This is the five-unit thumb key of a 19.05 mm pitch keyboard: pressed anywhere along its length, it must go down level by 2.5 mm. Its frame, with the top at z = 0 and the key's centre as origin, offers one guide of 5.1 mm bore from z = −2.8 to 4.4, a rubber dome at z = −2.8 that yields at about 0.6 N, and slots of 1.7 × 4 mm at (46.575, 3) and (−46.575, −3) through 1.8 mm of thickness. A levelling wire of 1.2 mm, whose long bar lies at y = 4.6 and, at rest, z = 3.9, must turn freely in the key; its arms are 86 mm apart and its ends run under hooks on the frame at x = ±40. Indoor use; 3,000 a year.

One guide in the middle cannot keep a bar this long level, so the key has to carry the wire as well as slide. It is injection-moulded in ABS, 94.25 × 18.05 mm, which leaves 1 mm to its neighbours.

- **Claws:** two, at x = ±40, in line with the frame's hooks and inside the wire's arms. Each has a 1.25 mm seat, so the 1.2 mm wire turns freely, and a 0.9 mm slit that retains it. Each prong opens 0.15 mm as the wire snaps in, a strain of about 2.6 %.
- **Stem:** 5 mm at the root and tapered, running in the guide and standing on the dome.
- **Legs:** one at each end, on opposite sides of the centre line. Their barbs catch 0.35 mm under the frame against the dome's push.
- **Top:** 5.5 mm high and flat. A 0.5 mm hollow over 94 mm could not be felt.

The part in FreeCAD (millimetres):

```python
"""Space bar. Here z = 0 is the skirt's edge, which at rest lies 2.5 mm above the frame's top."""

import math

import FreeCAD as App
import Part
from FreeCAD import Vector

T = 1.0
TRAY_Z = 2
FLOOR_Z = TRAY_Z + T
BOARD_POST_H = 7
PITCH = 19.05
KEY_GAP = 1
FUNCTION_ROW = 0.75
KEY_SIZES = {"Letter key": (1, 1), "Tab key": (1.5, 1), "Lock key": (1.75, 1), "Double key": (2, 1), "Shift key": (2.25, 1), "Space bar": (5, 1), "Function key": (16 / 17, FUNCTION_ROW)}
KEY_H, KEY_DISH, KEY_RIM, KEY_WALL, KEY_TAPER, KEY_TRAVEL = 6, 0.5, 0.7, 1.1, 23, 2.5
KEY_CEILING = 4.5
STEM_D = 5
STEM_BORE = 3
LEG_T, LEG_W, LEG_Y, LEG_FLARE, BARB, BARB_H = 0.9, 3.6, 3, 0.15, 0.5, 1.2
FILM_T = 0.1
FRAME_T = 1.8
FILM_Z = FLOOR_Z + T
MAT_Z = FILM_Z + 3 * FILM_T
FRAME_Z = TRAY_Z + BOARD_POST_H
KEY_Z = FRAME_Z + FRAME_T + KEY_TRAVEL
DOME_H = 3.7
WIRE_SPANS = {"Tab key": 21, "Lock key": 21, "Double key": 30, "Shift key": 30, "Space bar": 86}  # a stabiliser wire keeps each wide key level
WIRE_D = 1.2
WIRE_PLAY = 0.1
WIRE_Y = 4.6
WIRE_Z = 1.4
CLAW_W = 2
CLAW_T = 1.1
CLAW_SLIT = 0.9
CLAW_IN = 3


def claws(name):
    return [(s * (WIRE_SPANS[name] / 2 - CLAW_IN), 0) for s in (-1, 1)]


def key_base(name):
    return [units * PITCH - KEY_GAP for units in KEY_SIZES[name]]


def rectangle(x, y, z, w, d):
    """Closed horizontal wire, centred on x, y."""
    x1, x2, y1, y2 = x - w / 2, x + w / 2, y - d / 2, y + d / 2
    return Part.makePolygon([
        Vector(x1, y1, z),
        Vector(x2, y1, z),
        Vector(x2, y2, z),
        Vector(x1, y2, z),
        Vector(x1, y1, z),
    ])


def tapered_block(w, d, h, z):
    """Block on a w x d base at height z, its four sides leaning in by KEY_TAPER."""
    inset = h * math.tan(math.radians(KEY_TAPER))
    block = Part.makeWedge(
        -w / 2, 0, -d / 2, -d / 2 + inset, -w / 2 + inset,
        w / 2, h, d / 2, d / 2 - inset, w / 2 - inset,
    )
    block.rotate(Vector(0, 0, 0), Vector(1, 0, 0), 90)  # the wedge narrows along y
    block.translate(Vector(0, 0, z))
    return block


def claw():
    tip, r = WIRE_Z - WIRE_D + 0.1, (WIRE_D + WIRE_PLAY / 2) / 2
    rise = KEY_CEILING - tip
    flare = 2 * rise * math.tan(math.radians(0.6))
    depth = CLAW_SLIT + 2 * CLAW_T
    prongs = Part.makeLoft([
        rectangle(0, WIRE_Y, tip, CLAW_W, depth),
        rectangle(0, WIRE_Y, KEY_CEILING, CLAW_W + flare, depth + flare),
    ], True)
    seat = Part.makeCylinder(r, 2 * CLAW_W, Vector(-CLAW_W, WIRE_Y, WIRE_Z), Vector(1, 0, 0))
    slit = Part.makeBox(
        2 * CLAW_W, CLAW_SLIT, 2 * KEY_CEILING,
        Vector(-CLAW_W, WIRE_Y - CLAW_SLIT / 2, WIRE_Z - KEY_CEILING),
    )
    lead_in = Part.Face(Part.makePolygon([
        Vector(-CLAW_W, WIRE_Y - r, tip),
        Vector(-CLAW_W, WIRE_Y + r, tip),
        Vector(-CLAW_W, WIRE_Y, WIRE_Z + 0.4),
        Vector(-CLAW_W, WIRE_Y - r, tip),
    ])).extrude(Vector(2 * CLAW_W, 0, 0))
    return prongs.cut(seat.fuse(slit).fuse(lead_in))


name = "Space bar"

(w, d), catch, stem_end = key_base(name), FRAME_Z - KEY_Z, MAT_Z + DOME_H - KEY_Z
leg_x = (w - LEG_T) / 2
height = KEY_H - KEY_DISH

cap = Part.makeBox(w, d, KEY_RIM, Vector(-w / 2, -d / 2, 0))
cap = cap.fuse(tapered_block(w, d, height - KEY_RIM, KEY_RIM)).removeSplitter()
top_edges = [e for e in cap.Edges if e.BoundBox.ZMin > height - 0.01]
cap = cap.makeFillet(0.8, top_edges)
cavity = tapered_block(w - 2 * KEY_WALL, d - 2 * KEY_WALL, KEY_CEILING, 0)
cap = cap.cut(cavity)

stem_h = KEY_CEILING - stem_end
stem = Part.makeCone(
    STEM_D / 2 - stem_h * math.tan(math.radians(0.55)),
    STEM_D / 2,
    stem_h,
    Vector(0, 0, stem_end),
)
bore = Part.makeCone(
    STEM_BORE / 2,
    STEM_BORE / 2 - stem_h * math.tan(math.radians(0.6)),
    stem_h,
    Vector(0, 0, stem_end),
)
cap = cap.fuse(stem).cut(bore)

for x, y in claws(name):
    cap = cap.fuse(claw().translated(Vector(x, y, 0)))

root = (0, leg_x - 0.05, LEG_T + 0.1, LEG_W)
neck = (catch, leg_x + LEG_FLARE, LEG_T, LEG_W - 0.1)
barb = (catch, leg_x + LEG_FLARE + BARB / 2, LEG_T + BARB, LEG_W - 0.1)
tip = (catch - BARB_H, leg_x, LEG_T - 0.4, LEG_W - 0.2)
for s in (-1, 1):
    for (z1, x1, t1, wide1), (z2, x2, t2, wide2) in ((root, neck), (barb, tip)):
        leg = Part.makeLoft([
            rectangle(s * x1, s * LEG_Y, z1, t1, wide1),
            rectangle(s * x2, s * LEG_Y, z2, t2, wide2),
        ], True)
        cap = cap.fuse(leg)

result = cap.removeSplitter()
Part.show(result)
```
